Each lamp housing of an infrared heater is closed at both ends and carried there between two rails. The same part should serve every end, 12,000 a year.

Datum is the pivot axis at the housing's end face, with forward and height given. The housing's outline wraps circles of 20 mm radius at (56, ±86), (22, ±74) and (-2, ±38) mm. Screw ports of 3.4 mm are at (64, ±85) and (0, ±62). At 26 mm out from the face, a 12 mm pivot sleeve is clamped on the axis by an M8 screw, or a fixed rail is screwed on at (0, ±62). Through the fixed rail, too, an M8 screw on the axis enters the part; it clamps the sleeve on which all three housings tilt together with their rails. An 8 mm peg on the rail, 20 mm from the axis, reaches to 21 mm from the face and must stop the swivel at 30 degrees. The lamp's end, 9 mm wide, projects 5 mm into the part at (33, 0) and lifts out forward. It carries half of a 4 kg housing, near the hot lamp. At the fixed housing, the M8 thread must hold half of all three, 6 kg, and half of the rails.

Inside, a 2.9 mm tapping screw holds the lamp's ceramic terminal at (45, 32) and an M4 screw an earth lug at (-5, 34), both seated 1 mm out from the face. At the housing's other end, both sit as far below the axis. An end mirror covers the lamp's way out. Two 2.9 mm tapping screws hold it on the part's front, 80 mm forward, at heights of ±34 mm and 6 mm out from the face. Two 2.5 mm wires of the front guard end 0.5 mm short of the face at (69, ±20), and the part must keep them from sliding out.

The shape has many functions and the number is high, so I die cast it in aluminium A380, which also stands the lamp's heat. It is a tray with 3 mm walls that laps 1.5 mm beyond the housing's outline and gives the lamp's end and leads 11 mm of depth.

Three outer bosses reach the 26 mm plane. The middle one is tapped M8 through 21 mm of metal for the pivot screw. The other two take the fixed rail's screws, so one casting suits swivelling and fixed housings. The holes for the housing's, rail's and mirror's screws mirror above and below the axis, so it also fits either end: turned over, it only brings the terminal and earth lug below the axis.

Fins, 5 mm thick and 16 mm apart, stand on the outside up to about 24.5 mm. The two beside the axis catch the rail's peg at 30 degrees and save a separate stop. A 14 mm notch in the front lip lets the lamp out without taking off the cap. Walls and bosses have 1.5 to 3 degrees of draft.

CAD program (FreeCAD, mm):

```python
"""End cap.

The origin is on the pivot axis at the housing's end face. x runs backward, so
places forward of the axis are negative; y is the height, and z points out from the housing.
"""

import FreeCAD as App
import Part
from FreeCAD import Vector
from math import atan2, cos, pi, radians, sin, tan

SHELL_R = 20
MOUTH = 71
SHELL_CORNERS = [(-56, -86), (-22, -74), (2, -38), (2, 38), (-22, 74), (-56, 86)]
FRONT_PORTS = [(-64, -85), (-64, 85)]
REAR_PORTS = [(0, -62), (0, 62)]
END_H, END_WALL, END_LAP, FIN_H, FIN_T, FIN_PITCH, BOSS_H = 14, 3, 1.5, 11, 5, 16, 26
LIP_Y, LIP_SCREWS, DRAFT = -80, [(6, -34), (6, 34)], 1.5
TERMINAL_AT = (-45, 32)
EARTH_AT = (5, 34)
NOTCH_W = 14
GUARD_Y = -72
GUARD_W = 120
BAR_D = 4
WIRE_D = 2.5
GUARD_ROWS = [GUARD_W * (i / 9 - 0.5) for i in range(1, 9)]
PRONG_ROWS = [GUARD_ROWS[2], GUARD_ROWS[5]]

# the drafted outer face of the lip: the way up the slope, and the way into the wall
LIP_UP = Vector(sin(radians(DRAFT)), 0, cos(radians(DRAFT)))
LIP_IN = Vector(cos(radians(DRAFT)), 0, -sin(radians(DRAFT)))
WIRE_Y = GUARD_Y + (BAR_D + WIRE_D) / 2


def span(x0, x1, y0, y1, h, draft):
    """A drafted block on z = 0, given by its sides."""
    d = h * tan(radians(draft))
    # a wedge rises along y, so it is tipped up to rise along z
    block = Part.makeWedge(x0, 0, -y1, -y1 + d, x0 + d, x1, h, -y0, -y0 - d, x1 - d)
    return block.rotated(Vector(0, 0, 0), Vector(1, 0, 0), 90)


def bores(points, d, z, depth):
    """Round cutters that rise from height z."""
    return [Part.makeCylinder(d / 2, depth, Vector(x, y, z)) for x, y in points]


def posts(points, d, z0, z1, draft=DRAFT):
    """Drafted bosses, or cores for holes, that are d across at z0 and narrow toward z1."""
    h = abs(z1 - z0)
    up = Vector(0, 0, 1 if z1 > z0 else -1)
    return [
        Part.makeCone(d / 2, d / 2 - h * tan(radians(draft)), h, Vector(x, y, z0), up)
        for x, y in points
    ]


def outline(corners, r, z):
    """A wire at distance r around the corners, which run counterclockwise."""
    n = len(corners)
    normals = []
    for i in range(n):
        (xa, ya), (xb, yb) = corners[i], corners[(i + 1) % n]
        normals.append(atan2(xa - xb, yb - ya))
    edges = []
    for i in range(n):
        x, y = corners[i]
        a0 = normals[i - 1]
        a1 = a0 + (normals[i] - a0) % (2 * pi)
        start, middle, end = [
            Vector(x + r * cos(a), y + r * sin(a), z) for a in (a0, (a0 + a1) / 2, a1)
        ]
        edges.append(Part.Arc(start, middle, end).toShape())
        x, y = corners[(i + 1) % n]
        side_end = Vector(x + r * cos(a1), y + r * sin(a1), z)
        edges.append(Part.LineSegment(end, side_end).toShape())
    return Part.Wire(edges)


def grown(corners, r, z, h, draft):
    """A drafted plate with round corners that rises from height z."""
    top_r = r - h * tan(radians(draft))
    return Part.makeLoft([outline(corners, r, z), outline(corners, top_r, z + h)], True, True)


def round_top(shape, r):
    top = max(shape.Faces, key=lambda face: face.CenterOfMass.z)
    return shape.makeFillet(r, top.Edges)


def end_cap_room():
    room = grown(SHELL_CORNERS, SHELL_R + END_LAP - END_WALL, 0, END_H - END_WALL, 3)
    return round_top(room, 1.5)


def lamp_notch():
    """The lamp lifts out through it; the end mirror covers it."""
    return span(LIP_Y - 2, LIP_Y + 12, -NOTCH_W / 2, NOTCH_W / 2, END_H - END_WALL, 3)


def fin_envelope():
    return round_top(grown(SHELL_CORNERS, SHELL_R + 1, 0, END_H + FIN_H - 0.5, 2), 9)


def guard_rib(y):
    roof = END_H - END_WALL
    x0, x1, width = LIP_Y + 3, WIRE_Y + 3, 4.4
    draft = roof * tan(radians(3))
    sections = []
    for z, d in ((roof, 0), (0, draft)):
        xa, xb = x0 + d, x1 - d
        ya, yb = y - width / 2 + d, y + width / 2 - d
        sections.append(
            Part.makePolygon(
                [
                    Vector(xa, ya, z),
                    Vector(xb, ya, z),
                    Vector(xb, yb, z),
                    Vector(xa, yb, z),
                    Vector(xa, ya, z),
                ]
            )
        )
    return Part.makeLoft(sections, True, True)


def end_cap_casting():
    """A finned tray. The fins on both sides of the pivot stop the housing's swivel."""
    roof = END_H - END_WALL
    fins = []
    for row, y0, y1 in ((-4, -77, 77), (-3, -110, 110), (-2, -110, 110), (-1, -110, 110), (0, -62, -30), (0, 30, 62), (1, -110, 110)):
        x = row * FIN_PITCH
        ends = [(x, y0 + FIN_T / 2), (x, y1 - FIN_T / 2)]
        fins.append(grown(ends, FIN_T / 2, roof, END_WALL + FIN_H, 3))
    envelope = fin_envelope()
    fins = [fin.common(envelope) for fin in fins]

    part = grown(SHELL_CORNERS, SHELL_R + END_LAP, 0, END_H, DRAFT)
    part = part.fuse(
        fins
        + [span(LIP_Y, LIP_Y + 5, 2 - MOUTH, MOUTH - 2, END_H - 1, DRAFT)]
        + posts([(0, 0)], 19, END_H, BOSS_H, 2.5)
        + posts(REAR_PORTS, 15, END_H - 1, BOSS_H, 2.5)
    ).removeSplitter()
    part = part.cut(end_cap_room()).cut(lamp_notch())
    part = part.fuse(
        [guard_rib(y) for y in PRONG_ROWS]  # ribs that keep the guard from sliding
        + posts([(0, 0)], 17, roof, 5, 3)  # inner bosses
        + posts(FRONT_PORTS + REAR_PORTS, 10.5, roof, 0, 3)
        + posts([TERMINAL_AT, EARTH_AT], 9, roof, 1, 3)
    ).removeSplitter()
    for core in (
        posts(REAR_PORTS, 10, BOSS_H, END_H, 3)
        + posts([(0, 0)], 6.2, BOSS_H, 5, 2)
        + posts(FRONT_PORTS + REAR_PORTS, 4, 0, END_H, 3)
    ):
        part = part.cut(core)
    return part


def make_end_cap():
    part = end_cap_casting()
    lip_holes = [
        Part.makeCylinder(1.2, 7, Vector(LIP_Y, y, 0) + LIP_UP * up, LIP_IN)
        for up, y in LIP_SCREWS
    ]
    for cutter in (
        bores([(0, 0)], 8, 0, BOSS_H)
        + bores(FRONT_PORTS + REAR_PORTS, 4.5, 0, END_H)
        + bores([TERMINAL_AT], 2.4, 1, 9)
        + bores([EARTH_AT], 4, 1, 9)
        + lip_holes
    ):
        part = part.cut(cutter)
    return part.removeSplitter()


result = make_end_cap()
Part.show(result)
```
